Outside an underwater camera hull, each 100 W lamp, lit only under water, needs a shroud that protects its reflector and glass from knocks and lets seawater cool them; it holds no pressure, and 240 are needed a year. Distances start at the front face of the lamp's aluminium base, which is 47.8 mm across and 33.2 mm long; a 55 mm cover closes its rear and must bear on the base alone. Ahead of that face lie a glass holder, 38 mm across, to 14 mm, and then a reflector that widens from 37.7 to 53.6 mm at 59 mm, with two 3 mm vents at 19 mm, 38° either side of the direction away from the hull. The whole rests in a PVC saddle of 56 mm diameter, and a 13.9 mm bolt comes through from the hull side, 22 mm behind the face. Reflector and holder must come out to the front.

Since it holds no pressure and the sea keeps it cool, the shroud can be PVC, which cements to the saddle. It is turned to 56 mm outside diameter where it lies in the saddle, with no separate flat to machine for the joint.

The inside follows the lamp. From the rear, a 48 mm bore takes the base up to a shoulder. Ahead of it a 38.4 mm bore lets the glass holder out to the front, and a 10° cone follows the reflector. A shroud 89 mm long would end 3 mm behind the reflector's rim, and a knock from ahead would land on the reflector. This one is 94 mm long, so the rim lies 2 mm inside the mouth. At 56 mm outside, the wall would thin to 0.5 mm there; the front 20 mm, ahead of the saddle, are therefore turned to 59 mm, which leaves 2 mm.

The shroud ends 33 mm behind the base's front face, 0.2 mm short of its rear face, so the cover lands on metal. A 15 mm hole passes the bolt with play, and two 3 mm holes line up with the reflector's vents and let warm water leave.

CAD program (build123d, mm):

```python
"""Lamp pod.

z runs aft, and its mouth lies at z = -5; the front face of the lamp's base lies at z = 56. x points away from the hull.
POD_Y and ENTRY_Y are the places of z = 0 and of the bolt along the hull.
"""

import math
from build123d import *

LEAD = 0.8  # lead-in on bores and spigots
POD_Y, POD_D, POD_L = -4, 56, 89  # POD_L: from z = 0 to its rear end
MOUTH_Z, MOUTH_D, MOUTH_L = -5, 59, 20  # the mouth reaches 2 past the reflector's rim, and is thicker outside to keep a wall of 2
HOLDER_FRONT = 42
HOLDER_REAR = 56
POD_BORE = 48
VENT_D, VENT_Z, VENT_ANGLES = 3, 37, (38, -38)  # cooling water leaves here
REFLECTOR_CONE = 10
ENTRY_Y = 74
ENTRY_PASS = 15


def tan(degrees):
    return math.tan(math.radians(degrees))


def radial(angle, radius, z):
    """A place on a round piece, with its z pointing outward."""
    return Rot(0, 0, angle) * Pos(radius, 0, z) * Rot(0, 90, 0)


def rim(part, radius, z):
    """The circular edge of that radius and height about a piece's z axis."""
    return [e for e in part.edges().filter_by(GeomType.CIRCLE) if abs(e.radius - radius) < 1e-3 and (e.arc_center - Vector(0, 0, z)).length < 1e-3]


POD_FLOOR_R = 19.2  # the reflector lies in the pod with 0.35 of play all round, and the glass holder comes out to the front
POD_MOUTH_R = POD_FLOOR_R + (HOLDER_FRONT - MOUTH_Z) * tan(REFLECTOR_CONE)
PORT_Z = ENTRY_Y - POD_Y

with BuildPart() as pod:
    with BuildSketch(Plane.XZ):
        Polygon((POD_MOUTH_R, MOUTH_Z), (MOUTH_D / 2, MOUTH_Z), (MOUTH_D / 2, MOUTH_Z + MOUTH_L), (POD_D / 2, MOUTH_Z + MOUTH_L), (POD_D / 2, POD_L), (POD_BORE / 2, POD_L), (POD_BORE / 2, HOLDER_REAR), (POD_FLOOR_R, HOLDER_REAR),
                (POD_FLOOR_R, HOLDER_FRONT), align=None)
    revolve(axis=Axis.Z)
    chamfer(rim(pod, POD_BORE / 2, POD_L), LEAD)
    with Locations(radial(180, POD_D / 2, PORT_Z)):
        Hole(ENTRY_PASS / 2, POD_D / 4)
    with Locations(*[radial(a, POD_D / 2, VENT_Z) for a in VENT_ANGLES]):
        Hole(VENT_D / 2, POD_D / 4)

result = pod.part
```
